Every spindle we ship must show its electrical ratings and speed for as long as it runs. Please design the plate that carries them; the printing is handled separately.

It goes on the flat top of an anodised aluminium body. That face is 86.8 mm wide. Measured back from the body's front edge, it is free for 117 mm, up to the connector's plate. Four holes of 2 mm diameter, 6 mm deep, are already drilled there: 21 mm either side of the centre line, at 6 mm and 73 mm from the front edge. They take grooved drive pins, 2 mm in diameter and 5 mm long, with 3.5 mm round heads.

The spindle runs at up to 24,000 rpm in wood dust and metal chips, and users wipe it down by hand. Quantity: 3,000 a year.

The plate has to stay readable and flat among chips and wiping hands. I use 0.5 mm 5052 aluminium sheet, laser cut, tumbled to take off the burr, and anodised against scratches. Being aluminium like the body, it forms no corrosion couple with it. Laser cutting needs no tool, which suits 3,000 small blanks a year.

At 47 × 73 mm, it reaches 2.5 mm past the pin centres at the sides and 3 mm at the ends. The 3.5 mm heads therefore bear fully on the sheet. Between the heads, 38.5 × 63.5 mm stays clear for print. The front edge lies 3 mm behind the body's edge.

The four holes are 2.3 mm for 2 mm pins. That play of 0.15 mm all round takes up small errors in the drilled pattern, so the sheet does not buckle as the last pin goes in. Through 0.5 mm of sheet, each pin still has 4.5 mm in the body. Corners have a 2 mm radius, so no sharp point meets a hand.

CAD program (FreeCAD, mm):

```python
"""Rating plate."""

import FreeCAD as App
import Part
from FreeCAD import Vector

PLATE_W = 47
PLATE_L = 73
PLATE_T = 0.5
PLATE_R = 2
PLATE_HOLE = 2.3
RIVET_PITCH = (42, 67)


def corners(pitch):
    return [(sx * pitch[0] / 2, sy * pitch[1] / 2) for sx, sy in ((1, 1), (-1, 1), (-1, -1), (1, -1))]


plate = Part.makeBox(PLATE_W, PLATE_L, PLATE_T, Vector(-PLATE_W / 2, -PLATE_L / 2, 0))
upright = [e for e in plate.Edges if e.BoundBox.ZLength > PLATE_T / 2]
plate = plate.makeFillet(PLATE_R, upright)
holes = [Part.makeCylinder(PLATE_HOLE / 2, PLATE_T + 2, Vector(x, y, -1)) for x, y in corners(RIVET_PITCH)]
plate = plate.cut(holes)

result = plate
Part.show(result)
```
